This wheel turns the rear end of a rubber track, whose inner face must wrap at a radius of 70 mm. Two rows of lugs, 20 mm high, stand inside the belt with 29 mm between them, and the wheel has to keep the belt centred there. It sits on a hub with a 53.85 mm boss and an 82 mm flange. Four M6 screws on a 70 mm circle hold it, each in a metal sleeve 10.08 mm across and 10 mm long that is pressed into the wheel from outboard, up to a collar 15 mm across and 2 mm thick. A hard landing puts 1 kN on it at up to 130 rpm, in grit and grass. Two wheels cover the year.

HDPE doesn't rust, sheds mud and runs quietly against rubber. For two pieces, turning from thick plate beats any mould.

The rim is 140 mm across and 26 mm wide, so it has 1.5 mm of play to each row of lugs and guides the belt without extra flanges. Between rim and hub both faces are dished down to a 10 mm web, the length of the sleeves; the screws then clamp metal, the plastic can't creep loose, and the collars keep the web on the hub's flange. The dish's wall leans outward by 4 mm over its 8 mm depth and leaves a rim 10 mm thick at its faces.

The 54 mm bore centres the wheel on the boss. A landing of 1 kN over 54 × 10 mm presses with 1.9 MPa, which HDPE carries. The four sleeve holes are 10 mm, for a light press fit. Both faces are alike, so the sleeves can go in from either side; once they are in, their collars must face away from the hub's flange.

The part in build123d (millimetres):

```python
"""Idler wheel."""

import math
from build123d import *

LEAD_IN = 0.5
IDLER_R = 70
RIM_W = 26
WEB_T = 10
IDLER_DISH_R = 60
HUB_D = 54
HUB_PCD = 70
WEB_SLEEVE_D = 10


def polar(radius, angle, x=0.0, y=0.0):
    return x + radius * math.cos(math.radians(angle)), y + radius * math.sin(math.radians(angle))


def ring(diameter, count, start=0.0):
    return [polar(diameter / 2, start + k * 360 / count) for k in range(count)]


HUB_SCREWS = ring(HUB_PCD, 4, 45)


def half_section(points):
    """A turned piece's half section, from (diameter, z) corners."""
    with BuildSketch(Plane.XZ) as section:
        with BuildLine():
            Polyline([(d / 2, z) for d, z in points], close=True)
        make_face()
    return section.sketch


def shaft_outline(steps, end, lead=LEAD_IN):
    """(diameter, z) corners of a stepped round from its (diameter, start) steps, with every outside corner chamfered."""
    corners = [(steps[0][0] - 2 * lead, steps[0][1]), (steps[0][0], steps[0][1] + lead)]
    for (before, _), (after, z) in zip(steps, steps[1:]):
        if abs(after - before) <= 2 * lead:
            corners += [(before, z - lead), (after, z)]
        elif after > before:
            corners += [(before, z), (after - 2 * lead, z), (after, z + lead)]
        else:
            corners += [(before, z - lead), (before - 2 * lead, z), (after, z)]
    return corners + [(steps[-1][0], end - lead), (steps[-1][0] - 2 * lead, end)]


def dish_outline(dish):
    """One face of a wheel, from the rim's inner edge to the bore."""
    depth = (RIM_W - WEB_T) / 2
    return [(2 * dish, RIM_W / 2), (2 * dish - depth, WEB_T / 2), (HUB_D + 2 * LEAD_IN, WEB_T / 2), (HUB_D, WEB_T / 2 - LEAD_IN)]


radius = IDLER_R
dish = IDLER_DISH_R

face = dish_outline(dish)
with BuildPart() as piece:
    revolve(half_section(shaft_outline([(2 * radius, -RIM_W / 2)], RIM_W / 2) + face + [(d, -z) for d, z in face[::-1]]), Axis.Z)
    with Locations(*HUB_SCREWS):
        Hole(WEB_SLEEVE_D / 2)

result = piece.part
```
